Behind a flat removable cover in a delivery cart's side lies the battery, and the joint between cover and side panel must keep out rain and wheel spray to IP54. The cover measures 430 x 189 mm with 8 mm corners and lies centrally over an opening of 410 x 157 mm; from their common middle, six studs stand at -190, 0 and 190 mm along and ±86.5 mm up, each with a spacer ring of 8 mm diameter that holds the cover 2 mm off the panel. The cover comes off at battery changes; 100 seals a year.

The spacers fix the closed gap at 2 mm, so the free thickness sets the squeeze. I take 3 mm, which is pressed by a third. That evens out small waves in the sheets, and the hard spacers keep anyone from crushing it further with the nuts.

Soft closed-cell EPDM foam stands weather and doesn't wick water. It is cut by laser in one piece, so there is no joint at the corners that could leak, and its adhesive back stays on the panel when the cover comes off.

The outline follows the cover and the inside follows the opening. That leaves 10 mm of foam at the ends and 16 mm above and below. The studs stand in the wider strips. Their 8 mm holes fit round the spacers, so the foam isn't caught under them, and 4 mm of foam remains on either side of each hole.

CAD program (FreeCAD, mm):

```python
"""Hatch gasket. Y is the height above the ground; the common middle of cover and opening lies at (0, 219.5)."""

import FreeCAD as App
import Part
from FreeCAD import Vector

FRAME_BOTTOM = 125
HATCHWAY_L, HATCHWAY_Z = 410, (141, 298)
HATCH_L, HATCH_Z = 430, (FRAME_BOTTOM, 314)
HATCH_STUDS = [(x, z) for x in (-190, 0, 190) for z in (133, 306)]
GASKET_T = 3
GASKET_STOP = {5: (5.3, 8), 6: (6.4, 10)}  # bore, outside


def about(size, middle=0):
    return middle - size / 2, middle + size / 2


def pad(x, y, z, radius):
    box = Part.makeBox(x[1] - x[0], y[1] - y[0], z[1] - z[0], Vector(x[0], y[0], z[0]))
    upright = [e for e in box.Edges if abs(e.tangentAt(e.FirstParameter).z) > 0.9]
    return box.makeFillet(radius, upright)


def holes(d, z, at):
    return [Part.makeCylinder(d / 2, z[1] - z[0], Vector(x, y, z[0])) for x, y in at]


gasket = pad(about(HATCH_L), HATCH_Z, (0, GASKET_T), 8)
gasket = gasket.cut(pad(about(HATCHWAY_L), HATCHWAY_Z, (0, GASKET_T), 3))
gasket = gasket.cut(holes(GASKET_STOP[5][1], (0, GASKET_T), HATCH_STUDS))

result = gasket
Part.show(result)
```
